Mud from a 460 x 136 mm tractor tyre must be kept off the nose and cargo of a small ground drone, on the left side of each of its two hulls. Left and ahead are meant as seen toward each hull's own nose, and the rear hull's nose points backward. With the axle and the vehicle's centre line as datum, the tyre's middle is 380 mm out; the hull's upright face runs outward and back at 21° and has M5 nuts 274 and 324 mm out, 152 and 133 mm ahead of the axle and 263 mm above it; and a welded stay with its top 248 mm up supports the part from 310 mm out, as far as 167 mm ahead of the axle. The part ends in a straight edge that takes a 115 mm wide rubber flap on three M5 screws 48 mm apart, must leave the tyre 40 mm of room, and should take a 200 N knock at its tip; 400 a year.

One folded piece of 2 mm S355 does it, laser-cut and bent without special tools. A 24 mm upstand lies against the hull's face and takes the two screws, so a bent fender is changed in minutes. The top lies flat on the stay.

At 174 mm ahead of the axle the sheet bends down by 52° and follows the tyre to a tip 221 mm ahead and 189 mm up. That is hypot(221, 189) = 291 mm from the axle, so the tread has about 60 mm of room there. The top's rear outer corner comes nearer: its underside is 121 mm ahead and 248 mm up, hypot(121, 248) = 276 mm from the axle, which leaves 46 mm, still over the 40 asked.

A 200 N knock at the tip, square to the slope, has a lever of 80 mm about the stay's front edge. Over some 150 mm of sheet it gives 16,000 / 100 = 160 MPa, well below the yield of 355. A 14 mm skirt folded down along the inner edge of the slope stiffens it. Three 5.5 mm holes near the lower edge take the flap.

CAD program (build123d, mm):

```python
"""Left fender, in its hull's frame: x across with the left side at minus x, y toward the hull's nose, z up.
The axle lies at y = 76, z = 268, and x = 0 is the centre line. The cheek is the hull's upright face."""

import math
from build123d import *

NOSE_Y = 272
NOSE_X = 160
CHEEK_ANGLE = 21
FENDER_T, FENDER_Z, FENDER_ROOT, FENDER_CREASE_Y = 2, 518, (262, 360), 250
FENDER_X, FENDER_TIP_X, FENDER_TIP = (250, 413), (295, 410), (297, 457)
FENDER_SCREWS, FENDER_SCREW_Z, FENDER_UPSTAND, FENDER_SKIRT = (274, 324), 531, 24, 14
FLAP_LAP = 20
FLAP_PITCH = 48
CLEAR = {3: 3.4, 4: 4.5, 5: 5.5, 6: 6.6, 8: 9, 10: 11, 12: 13, 16: 17}


def tan(degrees):
    return math.tan(math.radians(degrees))


def polar(radius, degrees):
    return radius * math.cos(math.radians(degrees)), radius * math.sin(math.radians(degrees))


def seat(origin, z, x=None):
    """The place of something that stands at origin and points along z."""
    return Location(Plane(origin, x_dir=x, z_dir=z))


def section(profile):
    """A half section (radius, z), ready to revolve about z."""
    return Face(Wire.make_polygon([(r, 0, z) for r, z in profile]))


def drill(places, diameter, depth, point=False):
    """Holes that go down z from each place; point leaves the drill's cone."""
    r = diameter / 2
    bit = Solid.revolve(section([(0, 0), (0, -depth - 0.36 * r * point), (r, -depth), (r, 0)]), 360, Axis.Z)
    add([bit.moved(at if isinstance(at, Location) else Pos(*at)) for at in places], mode=Mode.SUBTRACT)


def normal(loop):
    return sum((a.cross(b) for a, b in zip(loop, loop[1:] + loop[:1])), Vector()).normalized()


def shared_edge(loop, other):
    """A point of the edge that two panels share, its direction in the first, and whether the second runs the same way."""
    for a, b in zip(loop, loop[1:] + loop[:1]):
        way = (b - a).normalized()
        for c, d in zip(other, other[1:] + other[:1]):
            if max((p - a).cross(way).length for p in (c, d)) < 1e-5:
                return a, way, (d - c).dot(way) > 0


def clipped(loop, origin, inward):
    kept = []
    for a, b in zip(loop, loop[1:] + loop[:1]):
        u, v = (a - origin).dot(inward), (b - origin).dot(inward)
        kept += [a] * (u >= 0) + ([a + (b - a) * (u / (u - v))] if u * v < 0 else [])
    return kept


def fold(thickness, behind, *panels, radius=None):
    """Sheet metal. The panels are the sharp outlines of one face, and the metal lies behind the first.
    Each further panel hangs on an earlier one by a bend along the edge that they share."""
    radius, loops, bends = radius or thickness, [[Vector(p) for p in panel] for panel in panels], []
    if normal(loops[0]).dot(Vector(behind)) > 0:
        loops[0].reverse()
    for j in range(1, len(loops)):
        i, (origin, way, same) = next((i, edge) for i in range(j) if (edge := shared_edge(loops[i], loops[j])))
        if same:
            loops[j].reverse()
        bends.append((i, j, origin, way))
    faces, arcs = [normal(loop) for loop in loops], []
    for i, j, origin, way in bends:
        into, onto, angle = faces[i].cross(way), way.cross(faces[j]), faces[i].get_angle(faces[j])
        reach = -(radius + thickness) if onto.dot(faces[i]) < 0 else radius
        a, b = (origin + u * abs(reach) * tan(angle / 2) for u in (into, onto))
        loops[i], loops[j] = clipped(loops[i], a, into), clipped(loops[j], b, onto)
        arcs.append((i, j, a, b, way, angle, Axis(a + faces[i] * reach, faces[i].cross(faces[j]))))
    for loop, face in zip(loops, faces):
        extrude(Face(Wire.make_polygon(loop)), thickness, dir=-face)
    for i, j, a, b, way, angle, axis in arcs:
        spans = [[(p - o).dot(way) for p in loops[k] if (p - o).cross(way).length < 1e-5] for k, o in ((i, a), (j, b))]
        p, q = a + way * max(map(min, spans)), a + way * min(map(max, spans))
        revolve(Face(Wire.make_polygon([p, q, q - faces[i] * thickness, p - faces[i] * thickness])), axis, angle)


def cheek_y(x, inside=0):
    """Where the cheek's outer face, or a plane so far inside it, lies at x."""
    return NOSE_Y - (x - NOSE_X) * tan(CHEEK_ANGLE) - inside / math.cos(math.radians(CHEEK_ANGLE))


def on_cheek(side, x, z):
    """A place on the cheek: x along it, y up, z outward."""
    out = polar(1, 90 - side * CHEEK_ANGLE)
    return seat((side * x, cheek_y(x), z), out, (-out[1], out[0], 0))


FENDER_FALL = Vector(0, FENDER_TIP[0] - FENDER_CREASE_Y, FENDER_TIP[1] - FENDER_Z).normalized()
FENDER_UP = Vector(1, 0, 0).cross(FENDER_FALL)


def flap_place(side):
    """On the fender's top face, at the middle screw of the flap: y runs down the slope."""
    return seat(Vector(side * sum(FENDER_TIP_X) / 2, *FENDER_TIP) - FENDER_FALL * (FLAP_LAP / 2), FENDER_UP, (1, 0, 0))


FLAP_HOLES = [Pos(k * FLAP_PITCH, 0, 0) for k in (-1, 0, 1)]


def make_right_fender():
    a, b = (Vector(x, cheek_y(x, -FENDER_T), FENDER_Z) for x in FENDER_ROOT)
    inner, outer = (Vector(x, FENDER_CREASE_Y, FENDER_Z) for x in FENDER_X)
    tip_in, tip_out = (Vector(x, *FENDER_TIP) for x in FENDER_TIP_X)
    up, edge = Vector(0, 0, FENDER_UPSTAND), tip_in - inner
    skirt = [inner + edge * 0.14, inner + edge * 0.8, inner + edge * 0.7 - FENDER_UP * FENDER_SKIRT, inner + edge * 0.2 - FENDER_UP * FENDER_SKIRT]
    with BuildPart() as fender:
        fold(FENDER_T, (0, 0, -1), [a, b, outer, inner], [a, b, b + up, a + up], [inner, outer, tip_out, tip_in], skirt)
        drill([on_cheek(1, x, FENDER_SCREW_Z) * Pos(0, 0, FENDER_T) for x in FENDER_SCREWS], CLEAR[5], FENDER_T)
        drill([flap_place(1) * hole for hole in FLAP_HOLES], CLEAR[5], FENDER_T)
    return fender.part


right = make_right_fender()
with BuildPart() as fender:
    add(mirror(right, Plane.YZ, mode=Mode.PRIVATE))

result = fender.part
```
